Holds a side camera inside a hollow, arm-shaped pod on a robot's left flank, and holds the pod's upper end to the body.

From the camera's axis at the pod's outer face (z outwards, y up the pod, x to the rear, away from the robot's chest):
- Pod: 3 mm wall, with a 76 mm opening round the axis.
- Camera: M22 barrel, 34 mm bezel, seated 14 mm below the face. It needs a clear view of 90°. Nut behind, 6 mm high.
- Pod screws, 3.5 mm self-tapping: one through the face at (−36, −86); one through the flank, 50° from +y towards −x, 28 mm below the face.
- Body: two plastic half shells, about 80 mm below the face. Their joint passes close behind the axis, and only the rear half may be used, so that the front one comes off alone.

Load: 150 N from someone leaning on the pod. Outdoors. 60 a year.

Camera seat, two screw points and a foot on a curved shell face different ways. Printed in PA12 powder they become one piece, with no tool and no assembly.

The centre is a funnel. Its 3 mm floor takes the camera, and its wall opens from 38 to 68 mm, 46° from the axis, so the view stays clear. A 75.2 mm rim enters the pod's opening and hides the cut edge, while an 88 mm flange lies behind the wall.

The foot stands to the rear, where it lands only on the rear half shell, and its end is shaped to that surface for gluing. Its shank measures 16 × 36 mm. Leaning gives 150 N × 80 mm = 12 N·m, and across its thin side 12,000 / 1,536 = 7.8 MPa, low for nylon. But a glue line of the same section would be torn at its edge with 7.8 MPa too, and PA12 glues poorly: a straight foot could come off the shell. So the foot widens at 45° from 16 to 40 mm, and keeps that width for the last 4 to 11 mm, as the shell slopes. This leaves the glue 12,000 / 9,600 = 1.25 MPa that way, and 12,000 / 8,640 = 1.39 MPa across the 36 mm side, which is then the thinner. The wide end stays 23 mm behind the shells' joint.

A 5 mm plate carries a 12 mm column to the face screw. Its upper edge shows as a ledge in the funnel, up to 7 mm deep; at 23 mm from the axis it stays out of the view. A 12 mm wide wing reaches the flank and follows the pod's inside. Both have 2.8 mm holes, about 11 mm deep, in which the screws cut their own thread.

CAD program (build123d, mm):

```python
"""Left arm mount."""

import math
from bisect import bisect
from functools import cache
from itertools import accumulate
from build123d import *

WALL, BOND, FILM = 3, 0.2, 0.06  # formed wall; glue line; paint
TORSO_SECTION = (2.7, 0, 0.045)  # fullness, widest line, and the draft with which both halves lean in from it
TORSO = tuple((*row, *TORSO_SECTION) for row in ((-20, 258, -309, 350), (0, 252, -303, 344), (95, 222, -276, 313), (195, 202, -257, 282), (345, 183, -238, 231), (490, 170, -224, 182), (510, 168, -222, 175)))
PANEL_HOLE = 22.3
ARM_X, ARM_AT, ARM_SWEEP, ARM_L = 258, (-5, 395), 29, 325  # outer face; shoulder (y, z) in the torso
ARM_R, ARM_TIP_R, ARM_DRAFT, ARM_EDGE, ARM_DEPTH = 77, 38, 5, 22, 110
ARM_EYE_D = 76
ARM_CAMERA_DEPTH = 14
ARM_SCREW_ANGLE, ARM_SCREW_DEPTH, ARM_SCREW_AT = 50, 28, (36, 86)
ARM_POST_AT = (300, 48)  # down the arm's rear flank, and under its face


def blend(rows):
    """A function from 0..1 to a row, on curves that pass through the given rows without overshoot; and the length of those curves."""
    steps = [math.hypot(b[0] - a[0], max(abs(v - u) for u, v in zip(a[1:4], b[1:4]))) for a, b in zip(rows, rows[1:])]
    rates = [[(v - u) / h for u, v in zip(a, b)] for a, b, h in zip(rows, rows[1:], steps)]
    slopes = [rates[0], *([2 * p * q / (p + q) if p * q > 0 else 0 for p, q in zip(a, b)] for a, b in zip(rates, rates[1:])), rates[-1]]
    run = [0, *accumulate(steps)]

    def row(share):
        k = min(max(bisect(run, share * run[-1]) - 1, 0), len(steps) - 1)
        t, h = (share * run[-1] - run[k]) / steps[k], steps[k]
        return [(1 + 2 * t) * (1 - t) ** 2 * a + t * (1 - t) ** 2 * h * p + t * t * (3 - 2 * t) * b + t * t * (t - 1) * h * q
                for a, b, p, q in zip(rows[k], rows[k + 1], slopes[k], slopes[k + 1])]
    return row, run[-1]


def on_row(row, angle):
    """The point of a row's outline at an angle from +y."""
    z, half, y0, y1, n, mid, *lean = row
    c, s = math.cos(angle), math.sin(angle)
    r = (abs(c) ** n + abs(s) ** n) ** (-1 / n)
    y = (y1 - mid if c > 0 else mid - y0) * r * c
    return Vector((half - sum(lean) * abs(y)) * r * s, mid + y, z)


@cache
def skin(rows, inset=0):
    """The solid lofted through the rows, with its surface moved in by inset."""
    row, length = blend(rows)
    count, round_it, step, wires = max(round(length / 16), 14), 40, 0.001, []
    for i in range(count + 1):
        below, here, above = (row(i / count + k * step) for k in (-1, 0, 1))
        points = []
        for angle in (2 * math.pi * j / round_it for j in range(round_it)):
            inward = (on_row(here, angle + step) - on_row(here, angle - step)).cross(on_row(above, angle) - on_row(below, angle))
            points.append(on_row(here, angle) + inward.normalized() * inset)
        if i in (0, count):
            level = round(sum(p.Z for p in points) / round_it, 1)
            points = [Vector(p.X, p.Y, level) for p in points]
        wires.append(Wire([Edge.make_spline(points, periodic=True, parameters=list(range(round_it + 1)))]))
    return Solid.make_loft(wires)


def room(x=(-600, 600), y=(-600, 600), z=(-600, 1800)):
    """A box between limits, to trim by."""
    (x0, x1), (y0, y1), (z0, z1) = sorted(x), sorted(y), sorted(z)
    return Solid.make_box(x1 - x0, y1 - y0, z1 - z0, Plane((x0, y0, z0)))


def prism(sketch, plane, start, end):
    """The sketch, laid on the plane and drawn out from start to end along its normal."""
    return Compound([Solid.extrude(plane.offset(start).location * face, plane.z_dir * (end - start)) for face in sketch.faces()])


def discs(d, *spots):
    with BuildSketch() as s:
        with Locations(*spots or [(0, 0)]):
            Circle(d / 2)
    return s.sketch


def teardrop(a, b):
    """The outline round two circles on the -y axis, each (distance, radius)."""
    (s0, r0), (s1, r1) = a, b
    lean = math.asin((r0 - r1) / (s1 - s0))
    c, s = math.cos(lean), math.sin(lean)
    with BuildSketch() as sketch:
        with BuildLine():
            top = ThreePointArc((r0 * c, -s0 - r0 * s), (0, r0 - s0), (-r0 * c, -s0 - r0 * s))
            tip = ThreePointArc((-r1 * c, -s1 - r1 * s), (0, -s1 - r1), (r1 * c, -s1 - r1 * s))
            Line(top @ 1, tip @ 0)
            Line(tip @ 1, top @ 0)
        make_face()
    return sketch.sketch


def outline(*corners):
    """A polygon; a corner's third number is its radius."""
    with BuildSketch() as s:
        turn = sum(a[0] * b[1] - b[0] * a[1] for a, b in zip(corners, corners[1:] + corners[:1]))
        Polygon(*(c[:2] for c in (corners if turn > 0 else corners[::-1])), align=None)
        for x, y, r in (c for c in corners if len(c) > 2):
            fillet(s.vertices().sort_by_distance((x, y, 0))[0], r)
    return s.sketch


def holes(plane, spots, d, depth):
    """Holes from the plane down into the piece that is being built."""
    add(prism(discs(d, *spots), plane, -depth, 0), mode=Mode.SUBTRACT)


def turned(*corners, mode=Mode.ADD):
    """Revolves a profile of (radius, z) about z in the piece that is being built; a corner's third number is its chamfer."""
    points = []
    for before, here, after in zip(corners[-1:] + corners, corners, corners[1:] + corners[:1]):
        corner = Vector(here[:2])
        points += [tuple(corner + (Vector(other[:2]) - corner).normalized() * here[2])[:2] for other in (before, after)] if len(here) > 2 else [here]
    add(Solid.revolve(Plane.XZ * outline(*points).face(), 360, Axis.Z), mode=mode)


def arm_frame(side):
    """In the torso: the origin on the arm's outer face at the shoulder, z outwards, -y down the arm."""
    return Plane((side * ARM_X, *ARM_AT), x_dir=(0, side, 0), z_dir=(side, 0, 0)).location * Rot(0, 0, side * ARM_SWEEP)


@cache
def arm_body(inset=0):
    grow = ARM_DEPTH * math.tan(math.radians(ARM_DRAFT)) - inset
    with BuildPart() as p:
        with BuildSketch(Plane.XY.offset(-ARM_DEPTH)):
            add(teardrop((0, ARM_R + grow), (ARM_L, ARM_TIP_R + grow)))
        extrude(amount=ARM_DEPTH - inset, taper=ARM_DRAFT)
        fillet(p.faces().sort_by(Axis.Z)[-1].edges(), ARM_EDGE - inset)
    return p.part


def on_shoulder(angle, depth):
    """The plane on the arm's flank round the shoulder, at an angle from its +y and a depth under its outer face."""
    lean, out = math.radians(ARM_DRAFT), Vector(-math.sin(math.radians(angle)), math.cos(math.radians(angle)))
    return Plane(out * (ARM_R + depth * math.tan(lean)) - Vector(0, 0, depth), x_dir=Vector(0, 0, 1).cross(out), z_dir=out * math.cos(lean) + Vector(0, 0, math.sin(lean)))


def arm_screws(side):
    """On the shoulder, on the face, and near the tip."""
    rear = on_shoulder(-side * (90 + math.degrees(math.asin((ARM_R - ARM_TIP_R) / ARM_L))), ARM_POST_AT[1])
    return [on_shoulder(side * ARM_SCREW_ANGLE, ARM_SCREW_DEPTH).offset(2 * FILM), Plane((-side * ARM_SCREW_AT[0], -ARM_SCREW_AT[1], FILM)),
            Plane(rear.location * Pos(-side * ARM_POST_AT[0], 0, BOND + FILM))]


side = 1

flank, face, _ = arm_screws(side)
with BuildPart() as p:
    turned((PANEL_HOLE / 2, -ARM_CAMERA_DEPTH - WALL), (23, -ARM_CAMERA_DEPTH - WALL), (44, -8), (44, -WALL), (ARM_EYE_D / 2 - 0.4, -WALL), (ARM_EYE_D / 2 - 0.4, 0.6), (34, 0.6),
           (19, -ARM_CAMERA_DEPTH), (PANEL_HOLE / 2, -ARM_CAMERA_DEPTH))
    add(prism(outline((side * 46, -8), (side * 30, -24), (-side * 34, -22), (-side * 44, -94), (-side * 26, -96), (side * 46, -62)), Plane.XY, -8, -WALL))
    add(prism(discs(12), face, -16, -WALL))
    add(room((side * 30, side * 46), (-62, -26), (-ARM_DEPTH, -5)))
    add(prism(outline((side * 30, -62), (side * 46, -62), (side * 58, -74), (side * 58, -ARM_DEPTH), (side * 18, -ARM_DEPTH), (side * 18, -74)), Plane.XZ, 26, 62))  # the foot's wide end, for the glue
    add(arm_frame(side).inverse() * skin(TORSO, -BOND), mode=Mode.SUBTRACT)
    wing = Rot(0, 0, side * ARM_SCREW_ANGLE) * prism(outline((36, -4), (90, -4), (90, -35), (60, -35), (36, -12)), Plane.YZ, -6, 6)
    add(wing & arm_body(WALL + FILM))
    for seat in (flank, face):
        holes(seat, [(0, 0)], 2.8, 14.5)

result = p.part
```
